Four gear arms carry the large wheels of a crawler's cradle; this is their inner half. Zero is the wheel's axis on the rail's face, y toward the input, z outward.

- Gears between z = 16.5 and 24.5: tip radius 31.3 at y = 0, 12.5 at 41.25, 16.3 at 67.5.
- Wheel shaft: blind 26 × 5 bearing. Input shaft: 37 × 7 bearing, and a 42 × 6 seal from the rail side. Middle gear: fixed 8 mm pin.
- Lid at z = 26: O-ring of 1.5 mm cord; M3 screws at (±33.5, 18), (0, -38.5) and (±18, 67.5 ± 18); 3 mm dowel at (0, 95).
- Rail: 6 mm dowel at zero. Right-leaning and left-leaning arms use opposite diagonals of M5 screws at (±24, ±7), entering 9 mm, and a 4 mm dowel at (-19, -15) or (19, -15).

The wheel loads it with 100 N, 72.5 mm out. Input torque peaks at 3.1 N m. It works under sewage; 160 a year.

One case serves all four arms if it carries both diagonals of screw holes and both clocking slots, so there is one milling program for 160 pieces. It is milled from 6061; the load, 100 × 72.5 = 7.3 N m at the rail, is small for it.

The floor of the gear room lies at z = 15. That is the 6 mm seal, a 2 mm web and the 7 mm bearing in line, and it also leaves solid metal under the blind M5 holes.

The room follows the three gears with at least 1 mm to spare, and the O-ring's groove follows the room. Round the largest gear the groove's outer edge is at radius 35.3, so the foot's radius of 38 leaves 2.7 mm of wall. A small lug carries the lowest lid screw.

The 6 mm dowel places the arm. The 4 mm dowel enters a slot of 4.04 × 5 that points at the first, so it sets only the lean.

The model, in CadQuery:

```python
"""Gear case."""

import math
import cadquery as cq

PITCH = {3: 0.5, 4: 0.7, 5: 0.8, 8: 1.25}
THIN_GROOVE_W = 2
THIN_GROOVE_D = 1.15
EASY = 0.02
SLOT_PLAY, SLOT_RUN = 0.04, 1  # a second dowel's slot is so much wider and longer than the dowel
BUSH = (8, 11, 10.8)
ARM_MODULE, INPUT_TEETH, MIDDLE_TEETH, OUTPUT_TEETH = 1.25, 24, 18, 48
MIDDLE_Y = ARM_MODULE * (OUTPUT_TEETH + MIDDLE_TEETH) / 2
ARM_L = MIDDLE_Y + ARM_MODULE * (MIDDLE_TEETH + INPUT_TEETH) / 2
ARM_HEAD_R, ARM_WAIST, ARM_FOOT_R, ARM_STEPS, ARM_RELIEF, ARM_RELIEF_L = 32.5, 30.5, 38, (22, 48), 3, 11
CASE_T = 26
CASE_FLOOR = 15
BIG_BEARING, SMALL_BEARING, ARM_SEAL = (25, 37, 7), (17, 26, 5), (25, 42, 6)
LID_LUG, LID_LUG_R = (0, -38.5), 4
LID_SCREWS = [(-33.5, 18), (33.5, 18), LID_LUG]
CAP_SCREWS = [(x, ARM_L + y) for x in (-18, 18) for y in (-18, 18)]
ARM_SCREWS = [(x, y) for x in (-24, 24) for y in (-7, 7)]
LID_DOWEL = (0, ARM_L + 27.5)
ARM_DOWEL = 6
CLOCK_DOWEL, CLOCK_HOLES = 4, [(-19, -15), (19, -15)]  # a second dowel sets an arm's lean
CLOCK_SLOT_DEPTH = 6


def turned(*corners):
    """A half section revolved about z, from (r, z) corners."""
    return cq.Workplane("XZ").polyline(corners).close().revolve(360, (0, 0), (0, 1))


def tap_hole(m, grip, spare=2):
    """A blind tapped hole for a screw that goes in by grip; tap and drill each go spare pitches further. Mouth at the origin, like all the holes below."""
    thread, core = grip + spare * PITCH[m], (m - PITCH[m]) / 2
    depth = thread + spare * PITCH[m]
    return turned((0, 0), (m / 2, 0), (m / 2, -thread), (core, -thread), (core, -depth), (0, -depth - core * math.tan(math.radians(20))))


def plain_hole(d, depth):
    return turned((0, 0), (d / 2, 0), (d / 2, -depth), (0, -depth))


def dowel_hole(d, depth):
    """Reamed to depth, with the drill's point below."""
    core = d / 2 - 0.1
    return turned((0, 0), (d / 2, 0), (d / 2, -depth), (core, -depth), (core, -depth - 1), (0, -depth - 1 - core * math.tan(math.radians(20))))


def dowel_slots(d, spots, depth):
    """Each points at the origin, in line with the first dowel: it holds the angle, and leaves the distance between the dowels free."""
    slots = cq.Workplane("XY")
    for x, y in spots:
        slots = slots.moveTo(x, y).slot2D(d + SLOT_RUN, d + SLOT_PLAY, math.degrees(math.atan2(y, x)))
    return slots.extrude(depth)


def seat(d, depth, lead=0.5):
    """A bore with a lead-in chamfer."""
    return turned((0, 0), (d / 2 + lead, 0), (d / 2, -lead), (d / 2, -depth), (0, -depth))


def placed(tool, plane, spots=((0, 0),)):
    """The tool at each spot of the plane."""
    shape = tool.val()
    return cq.Workplane(plane).pushPoints(list(spots)).eachpoint(lambda loc: shape.moved(loc), True)


def above(z):
    return cq.Plane(origin=(0, 0, z), xDir=(1, 0, 0), normal=(0, 0, 1))


def below(z):
    """Looks up at z; x and y keep their signs when spots are mirrored in x."""
    return cq.Plane(origin=(0, 0, z), xDir=(-1, 0, 0), normal=(0, 0, -1))


def meet(y1, r1, y2, r2):
    """Where two circles centred on the y axis cross, on the +x side."""
    d = y2 - y1
    along = (d**2 + r1**2 - r2**2) / (2 * d)
    return math.sqrt(r1**2 - along**2), y1 + along


def arm_outline(lug=True):
    low, high = ARM_STEPS
    outline = (
        cq.Workplane("XY")
        .moveTo(ARM_FOOT_R, 0)
        .lineTo(ARM_FOOT_R, low)
        .lineTo(ARM_WAIST, low + 5)
        .lineTo(ARM_WAIST, high - 3)
        .lineTo(ARM_HEAD_R, high)
        .lineTo(ARM_HEAD_R, ARM_L)
        .threePointArc((0, ARM_L + ARM_HEAD_R), (-ARM_HEAD_R, ARM_L))
        .lineTo(-ARM_HEAD_R, high)
        .lineTo(-ARM_WAIST, high - 3)
        .lineTo(-ARM_WAIST, low + 5)
        .lineTo(-ARM_FOOT_R, low)
        .lineTo(-ARM_FOOT_R, 0)
    )
    if lug:  # for the lid's lowest screw
        x, y = meet(0, ARM_FOOT_R, LID_LUG[1], LID_LUG_R)
        k = ARM_FOOT_R * math.sqrt(0.5)
        outline = (
            outline.threePointArc((-k, -k), (-x, y))
            .threePointArc((0, LID_LUG[1] - LID_LUG_R), (x, y))
            .threePointArc((k, -k), (ARM_FOOT_R, 0))
        )
    else:
        outline = outline.threePointArc((0, -ARM_FOOT_R), (ARM_FOOT_R, 0))

    waist = cq.selectors.BoxSelector((-ARM_WAIST - 1, low + 1, -1), (ARM_WAIST + 1, high - 1, 1))
    step = cq.selectors.BoxSelector((-ARM_FOOT_R - 1, low - 1, -1), (ARM_FOOT_R + 1, low + 1, 1))
    sketch = (
        cq.Sketch()
        .face(outline.close().val())
        .vertices(waist)
        .fillet(5.5)
        .reset()
        .vertices(step)
        .fillet(3.5)
        .reset()
    )
    if lug:
        root = cq.selectors.BoxSelector((-LID_LUG_R - 1, -ARM_FOOT_R - 1, -1), (LID_LUG_R + 1, -1, 1))
        sketch = sketch.vertices(root).fillet(5.5).reset()
    return sketch


def gear_room(more=0, blend=2):
    output = ARM_MODULE * (OUTPUT_TEETH / 2 + 1) + 1 + more
    middle = ARM_MODULE * (MIDDLE_TEETH / 2 + 1) + 1 + more
    head = BIG_BEARING[1] / 2 + 1.5 + more
    x1, y1 = meet(0, output, MIDDLE_Y, middle)
    x2, y2 = meet(MIDDLE_Y, middle, ARM_L, head)
    outline = (
        cq.Workplane("XY")
        .moveTo(x1, y1)
        .threePointArc((middle, MIDDLE_Y), (x2, y2))
        .threePointArc((0, ARM_L + head), (-x2, y2))
        .threePointArc((-middle, MIDDLE_Y), (-x1, y1))
        .threePointArc((0, -output), (x1, y1))
        .close()
    )
    return cq.Sketch().face(outline.val()).vertices().fillet(blend).reset()


def case_seal_area(more=0):
    """What lies within the lid seal's centre line, and more."""
    return gear_room(2 + more, 4 - more)


foot = (
    cq.Workplane("XY")
    .placeSketch(arm_outline(lug=False))
    .extrude(ARM_RELIEF_L)
    .faces(">Z")
    .wires()
    .toPending()
    .offset2D(-ARM_RELIEF)
    .extrude(-ARM_RELIEF_L, combine=False)
)
room = cq.Workplane(above(CASE_FLOOR)).placeSketch(gear_room()).extrude(CASE_T)
groove = (
    cq.Workplane(above(CASE_T))
    .placeSketch(case_seal_area(THIN_GROOVE_W / 2))
    .extrude(-THIN_GROOVE_D)
    .cut(cq.Workplane(above(CASE_T)).placeSketch(case_seal_area(-THIN_GROOVE_W / 2)).extrude(-THIN_GROOVE_D))
)

case = (
    cq.Workplane(above(ARM_RELIEF_L))
    .placeSketch(arm_outline())
    .extrude(CASE_T - ARM_RELIEF_L)
    .union(foot)
    .cut(room)
    .cut(groove)
    .cut(placed(seat(BIG_BEARING[1] + EASY, BIG_BEARING[2]), above(CASE_FLOOR), [(0, ARM_L)]))
    .cut(placed(plain_hole(31, CASE_FLOOR), above(CASE_FLOOR), [(0, ARM_L)]))
    .cut(placed(seat(ARM_SEAL[1], ARM_SEAL[2]), below(0), [(0, ARM_L)]))
    .cut(placed(seat(SMALL_BEARING[1] + EASY, SMALL_BEARING[2]), above(CASE_FLOOR)))
    .cut(placed(plain_hole(21, SMALL_BEARING[2] + 0.5), above(CASE_FLOOR)))
    .cut(placed(dowel_hole(BUSH[0], 8), above(CASE_FLOOR), [(0, MIDDLE_Y)]))
    .cut(placed(dowel_hole(3, 6), above(CASE_T), [LID_DOWEL]))
    .cut(placed(tap_hole(3, 4.5), above(CASE_T), LID_SCREWS))
    .cut(placed(tap_hole(3, 7), above(CASE_T), CAP_SCREWS))
    .cut(placed(tap_hole(5, 9), below(0), ARM_SCREWS))  # one diagonal pair holds the left arm of either side, seen from outside, the other the right one
    .cut(placed(dowel_hole(ARM_DOWEL, 6.5), below(0)))
    .cut(dowel_slots(CLOCK_DOWEL, CLOCK_HOLES, CLOCK_SLOT_DEPTH))  # likewise one for each
)

result = case
```
